- Carries torque from a mitre gear out to a spur gear in a robot's wrist. Distances run outward along the shaft from the point where the mitre gears' axes cross.
- Mitre gear: 15 mm bore with a 5 mm keyway. A 0.5 mm shim behind it ends at 45 mm.
- Two ball bearings, 15 x 28 x 7, at 48 to 55 and 71 to 78 mm, with a loose spacer between their inner rings. They go on from the outer end.
- Spur gear: 75 mm pitch diameter, 15 mm bore with a 5 mm keyway, from 78 to 95 mm; teeth at 87 to 99 mm. It must be clamped endways.
- Other gears turn within 20 mm of the crossing point.
- Peak torque 10.2 N m, losses included; the shaft reverses constantly.
- Runs in grease. 300 a year.

Both gears and both bearings have 15 mm bores, so one shoulder can locate everything. It is 19 mm across, from 45 to 48 mm: the mitre gear's shim rests on one side and the first bearing on the other.

The journal is 0.01 mm over size for a tight inner ring. Both gear seats are 0.02 under, so that the gears slide on. The shaft ends at 94.5 mm, 0.5 short of the spur gear's bore, so an M6 screw and washer clamp gear, rings and spacer against the shoulder.

Each key is 14 mm long with 9 mm of straight flank, standing 2 mm out of the shaft. At peak it bears 10,200 / 7.5 / (9 x 2), or about 75 MPa.

The weakest place is the outer keyseat over the tapped hole, where 1.5 mm of metal is left between them. Taken as a 12 mm shaft with a 6 mm bore, it sees about 32 MPa in shear. C45 carries that without hardening. The shaft is turned from bar and its keyseats are milled.

CAD program (build123d, mm):

```python
"""Bend cross shaft."""

import math
from types import SimpleNamespace as Sizes
from typing import NamedTuple
from build123d import *

TIGHT = 0.01
SLIDING = 0.02
LEAD_IN = 0.5  # chamfer of seats, pilots and turned edges
DRILL_POINT = 140
THREAD_PITCH = {3: 0.5, 4: 0.7, 5: 0.8, 6: 1, 8: 1.25, 10: 1.5, 12: 1.75}
TAP_DRILL = {3: 2.5, 4: 3.3, 5: 4.2, 6: 5, 8: 6.8, 10: 8.5, 12: 10.2}
CLEARANCE = {3: 3.4, 4: 4.5, 5: 5.5, 6: 6.6, 8: 9, 10: 11, 12: 13.5}
COUNTERBORE = {4: 8, 5: 9.5, 6: 11, 8: 14, 10: 17, 12: 20}
KEYS = {4: (4, 2.5, 1.8), 5: (5, 3, 2.3), 6: (6, 3.5, 2.8), 8: (7, 4, 3.3), 10: (8, 5, 3.3)}  # DIN 6885 by width: height, depth in shaft, in hub


def up(x, y, z):
    return Plane((x, y, z), (1, 0, 0), (0, 0, 1))


def polar(r, angle):
    return r * math.cos(math.radians(angle)), r * math.sin(math.radians(angle))


def circle(d, count, start=0, skip=()):
    return [polar(d / 2, start + 360 * k / count) for k in range(count) if k not in skip]


def corners(u, v):
    return [(u, v), (-u, v), (-u, -v), (u, -v)]


class Holes(NamedTuple):
    """Like holes. With thread, d is the thread's size and thread its depth; sink is a counterbore (across, deep)."""
    plane: Plane
    spots: list
    d: float
    depth: float
    thread: float = 0
    sink: tuple = ()
    cone: float = 0
    reamed: bool = False
    point: float = DRILL_POINT


class Seat(NamedTuple):
    """A round face, cleaned up to clear above the plane and leaving a pilot of island across, with bores (across, deep, is a fit) under it."""
    plane: Plane
    face: float
    bores: tuple = ()
    clear: float = 8
    island: float = 0


class Flat(NamedTuple):
    """A milled face; with corner, a pocket or slot whose corners have that radius."""
    plane: Plane
    length: float
    width: float
    clear: float = 8
    corner: float = 0


class Undercut(NamedTuple):
    """The wide part of a T-slot, so high above its floor; it runs out into a pocket at each end."""
    plane: Plane
    length: float
    width: float
    high: float


class Bolts(NamedTuple):
    """A pattern of screws that clamp grip of metal; sunk is the depth of their counterbores."""
    spots: list
    d: int
    length: int
    grip: float
    sunk: float = 0
    standard: str = "ISO4762"

    def tapped(self, face, through=0):
        thread = (through or self.length - self.grip) + 2 * THREAD_PITCH[self.d]
        return Holes(face, self.spots, self.d, thread + 2.5 * THREAD_PITCH[self.d], thread)

    def passed(self, face):
        return Holes(face, self.spots, CLEARANCE[self.d], self.sunk + self.grip + 0.5, sink=(COUNTERBORE[self.d], self.sunk) if self.sunk else ())

    def sunk_deep(self, top, joint):
        """Deep counterbores from the top, and the clearance holes from the joint's face."""
        return Holes(top, self.spots, COUNTERBORE[self.d], self.sunk, point=180), Holes(joint, self.spots, CLEARANCE[self.d], self.grip + 0.5)


def keyseat(r, z, width, length):
    """A DIN 6885 keyseat on the +x side of a shaft along z."""
    return Flat(Plane((r - KEYS[width][1], 0, z), (0, 0, 1), (1, 0, 0)), length, width, KEYS[width][1] + 1, width / 2)


def revolved(points, plane=Plane.XY):
    """The solid that a half section (r, z) sweeps about the plane's normal."""
    points = [p for p, q in zip(points, points[1:] + points[:1]) if p != q]
    return plane.location * Solid.revolve(Face(Wire.make_polygon([(r, 0, z) for r, z in points])), 360, Axis.Z)


def hull(*discs):
    """The outline that a band takes round discs (u, v, r), given anticlockwise."""
    ways = [math.atan2(b[1] - a[1], b[0] - a[0]) - math.acos((a[2] - b[2]) / math.dist(a[:2], b[:2])) for a, b in zip(discs, discs[1:] + discs[:1])]
    on = lambda disc, t: (disc[0] + disc[2] * math.cos(t), disc[1] + disc[2] * math.sin(t), 0)
    edges = []
    for k, disc in enumerate(discs):
        t0, t1 = ways[k - 1], ways[k]
        edges += [Edge.make_three_point_arc(on(disc, t0), on(disc, t0 + (t1 - t0) % math.tau / 2), on(disc, t1)), Edge.make_line(on(disc, t1), on(discs[(k + 1) % len(discs)], t1))]
    return Wire(edges)


def oblong(length, width, r, u=0, v=0):
    return [(u + a, v + b, r) for a, b in corners(length / 2 - r, width / 2 - r)]


def prism(plane, discs, z0, z1):
    return Solid.extrude(Face(plane.offset(z0).location * hull(*discs)), plane.z_dir * (z1 - z0))


def removed(cut):
    """The solids that a feature takes away."""
    if isinstance(cut, Undercut):
        return removed(Flat(*cut))
    if isinstance(cut, Flat):
        length, width, r = cut.length, cut.width, cut.corner
        if not r:
            return [cut.plane.location * Solid.make_box(length, width, cut.clear, Plane((-length / 2, -width / 2, 0)))]
        return [prism(cut.plane, [(length / 2 - r, 0, r), (r - length / 2, 0, r)] if width == 2 * r else oblong(length, width, r), 0, cut.clear)]
    if isinstance(cut, Seat):
        if cut.island:
            return [revolved([(cut.island / 2, 0), (cut.face / 2, 0), (cut.face / 2, cut.clear), (cut.island / 2 - LEAD_IN, cut.clear), (cut.island / 2, cut.clear - LEAD_IN)], cut.plane)]
        points, z = [(0, cut.clear), (cut.face / 2, cut.clear), (cut.face / 2, 0)] if cut.face else [(0, 0)], 0
        for d, depth, fit in cut.bores:
            points += [(d / 2 + LEAD_IN, z), (d / 2, z - LEAD_IN), (d / 2, -depth)] if fit else [(d / 2, z), (d / 2, -depth)]
            z = -depth
        return [revolved(points + [(0, z)], cut.plane)]
    r, above = (TAP_DRILL[cut.d] if cut.thread else cut.d) / 2, 0.5
    points = [(0, above), (cut.d / 2, above)]
    if cut.sink:
        points = [(0, above), (cut.sink[0] / 2, above), (cut.sink[0] / 2, -cut.sink[1]), (cut.d / 2, -cut.sink[1])]
    if cut.cone:
        points = [(0, above), (cut.cone / 2 + above, above), (cut.d / 2, (cut.d - cut.cone) / 2)]
    if cut.thread:
        points += [(cut.d / 2, -cut.thread), (r, -cut.thread)]
    hole = revolved(points + [(r, -cut.depth), (0, -cut.depth - r / math.tan(math.radians(cut.point / 2)))])
    return [cut.plane.location * Pos(u, v) * hole for u, v in cut.spots]


def machine(cuts):
    """Takes the features out of the part that is being built, one by one in the order given, each pattern of holes at once."""
    for cut in cuts:
        add(removed(cut), mode=Mode.SUBTRACT)


def stepped(outside, inside=()):
    """Half section of a turned piece from its steps (across, from z, to z), with the outer corners broken. A step with two diameters is a cone."""
    ends = lambda steps: [(d / 2, z) for *ds, z0, z1 in steps for d, z in ((ds[0], z0), (ds[-1], z1))]
    points = ends(outside) + ends(inside or [(0, outside[0][-2], outside[-1][-1])])[::-1]
    points = [p for p, q in zip(points, points[1:] + points[:1]) if p != q]
    section = []
    for a, b, c in zip(points[-1:] + points, points, points[1:] + points[:1]):
        before, after = math.dist(a, b), math.dist(b, c)
        u, v = ((b[0] - a[0]) / before, (b[1] - a[1]) / before), ((c[0] - b[0]) / after, (c[1] - b[1]) / after)
        if b[0] and u[0] * v[1] - u[1] * v[0] > 0.9 and min(before, after) >= 3 * LEAD_IN:
            section += [(b[0] - u[0] * LEAD_IN, b[1] - u[1] * LEAD_IN), (b[0] + v[0] * LEAD_IN, b[1] + v[1] * LEAD_IN)]
        else:
            section.append(b)
    return section


def turn(section, plane=Plane.XY, rounds=0, sharp=(), mode=Mode.ADD):
    """Revolves a half section (r, z) about the plane's normal, into the part that is being built; its corners are rounded, but for those at the heights in sharp."""
    with BuildSketch() as half:
        add(Face(Wire.make_polygon([(r, z, 0) for r, z in section])))
        if rounds:
            fillet([v for v in half.vertices() if v.X > 0 and round(v.Y, 3) not in sharp], rounds)
    revolve((plane.location * Plane.XZ.location * half.sketch).faces(), Axis(plane.origin, plane.z_dir), mode=mode)


CARTRIDGE = Sizes(d=62, flange=80, y0=48, seat=72, y1=78, bolts=Bolts(circle(71, 4, 45), 4, 16, 6))
BEARINGS = {"6902": (15, 28, 7), "6003": (17, 35, 10), "6805": (25, 37, 7)}
LARGE_MITRE = Sizes(module=2, teeth=28, face=9, hub=40, back=45, screw=5, screw_at=38)
CROSS_D, CROSS_OUTSIDE, CROSS_WIDE = BEARINGS["6902"]
CROSS_SHOULDER = CROSS_D + 4
CROSS_END = Sizes(d=CROSS_D, y=94.5, key=5, key_long=14, key_at=86, hub=((19, 2), 28), washer=Sizes(d=18, hole=6.4, thick=1.6), screw=Bolts([(0, 0)], 6, 20, 2.1, standard="ISO7380"))
LARGE_KEY_AT = 36.5
LARGE_TOE = 27


def end_cuts(end, origin=0):
    """The keyseat and the tapped hole of a shaft end."""
    return [keyseat(end.d / 2, end.key_at - origin, end.key, end.key_long), end.screw.tapped(up(0, 0, end.y - origin))]


def cross_shaft(mitre, d, toe, mitre_key):
    journal, end, taper = CROSS_D + TIGHT, CROSS_END.d - SLIDING, CARTRIDGE.y1 - 1
    section = stepped([(d - SLIDING, toe, mitre.back), (CROSS_SHOULDER, mitre.back, CARTRIDGE.y0), (journal, CARTRIDGE.y0, taper), (journal, end, taper, CARTRIDGE.y1), (end, CARTRIDGE.y1, CROSS_END.y)])
    return section, [keyseat(d / 2, *mitre_key), *end_cuts(CROSS_END)]


BEND_CROSS_SHAFT, BEND_CROSS_CUTS = cross_shaft(LARGE_MITRE, CROSS_D, LARGE_TOE, (LARGE_KEY_AT, CROSS_END.key, CROSS_END.key_long))
section = BEND_CROSS_SHAFT
cuts = BEND_CROSS_CUTS

with BuildPart() as piece:
    turn(section)
    machine(cuts)

result = piece.part
```
